- A user sets how deep a rotary evaporator's flask dips by sliding a stop along an upright slot and clamping it. This part is the outer half: the clamp's jaw and the user's grip.
- Datum: centre of the clamping stud, on the outer face of the sheet guard; y up, z outward.
- Slot: 4.5 mm wide. An M4 stud stands out by 20 mm; a second M4 pin, at y 12, by 5 mm. Both belong to a steel dog inside the guard.
- Wing nut on the stud: 5.2 high, 20 across its wings, tightened by hand with 800 N mm.
- The lift presses the dog down with at most 392 N (motor 450, plus weight 82, less gas spring 140), which must not shift it.
- Travel: 155 mm, moved with two fingers.
- Room: a moving column comes down to y 48; at the lowest setting the deck is at y -52.
- Needed: 3,000 a year.

The part must spread the nut's force beside the slot and give two fingers something to hold. A piece of 16 x 15 mm bar does both, so it is sawn from 6063-T6, drilled twice and anodised black.

The nut pulls with about 800 / (0.2 x 4) = 1,000 N. Plate and dog both rub on the guard, so at a friction of 0.15 they hold 2 x 0.15 x 1,000 = 300 N against 392 at most. That is 92 N short: at full force the motor can push the stop down, and the flask dips too deep. So the designer of the lift's control is asked to limit the motor's current on the way down from 1.7 to 0.75 A. The motor then gives 450 x 0.75 / 1.7 = 199 N, still enough to push in the gas spring, and the dog gets 199 + 82 - 140 = 141 N, which the clamp holds twice over. The clamp relies on that limit; the block needs no other shape for it. The 16 mm width leaves 4.75 mm of flat on each side of the slot.

The stud sets the thickness: 20 mm less the nut leaves about 15. That depth also makes a good grip.

The block reaches 26 mm below the stud. The wings sweep 10 of these, and 16 remain for the fingers. The long edges are rounded to R1 for the same fingers. Two 4.5 mm holes fit over stud and pin, so the block stays upright while the nut is turned.

The model, in build123d:

```python
"""Stop plate."""

from math import radians, tan
from build123d import *

CUT = Mode.SUBTRACT
M4_CLEAR = 4.5
STOP_PIN = (0, 12)
DOG_W = 16
STOP_T = 15
STOP_GRIP = (-26, 20)


def outline(points):
    """A face through (x, y); (x, y, R) rounds that corner; (x, y, xm, ym) is reached by an arc through (xm, ym)."""
    edges = [Edge.make_three_point_arc(a[:2], b[2:4], b[:2]) if len(b) > 3 else Edge.make_line(a[:2], b[:2]) for a, b in zip(points, points[1:] + points[:1])]
    face = Face(Wire(edges))
    for p in points:
        if len(p) % 2:
            face = face.fillet_2d(p[-1], [face.vertices().sort_by_distance((*p[:2], 0))[0]])
    return face if face.normal_at().Z > 0 else -face


def oblong(x0, x1, y0, y1, *radius):
    return [(x0, y0, *radius), (x1, y0, *radius), (x1, y1, *radius), (x0, y1, *radius)]


def inset(points, by):
    return Face(outline(points).outer_wire().offset_2d(-by, Kind.INTERSECTION)) if by else outline(points)


def prism(points, z0, z1, draft=0, mode=Mode.ADD, plane=Plane.XY, less=0):
    """An extrusion that narrows from z0 to z1 by its draft."""
    face, way = plane.offset(z0) * inset(points, less), plane.z_dir * (z1 - z0)
    face = face if face.normal_at().dot(way) > 0 else -face
    add(Solid.extrude_taper(face, way, draft) if draft else Solid.extrude(face, way), mode=mode)


def revolved(profile, mode=Mode.ADD):
    add(Solid.revolve(Plane.XZ * outline(profile), 360, Axis.Z), mode=mode)


def turned(side, mode=Mode.ADD):
    """All that lies between a side profile (r, z) and the axis."""
    revolved([(0, side[0][1]), *side] + [(0, side[-1][1])] * (side[-1][0] > 0), mode)


def post(d, z0, z1, draft=0, mode=Mode.ADD, at=((0, 0),)):
    with Locations(*at):
        turned([(d / 2, z0), (d / 2 - abs(z1 - z0) * tan(radians(draft)), z1)], mode)


def holes(d, z0, z1, at=((0, 0),)):
    post(d, z0, z1, 0, CUT, at)


with BuildPart() as plate:
    prism(oblong(-DOG_W / 2, DOG_W / 2, *STOP_GRIP), 0, STOP_T)
    fillet(plate.edges().filter_by(Axis.Y), 1)
    holes(M4_CLEAR, 0, STOP_T, [(0, 0), STOP_PIN])

result = plate.part
```
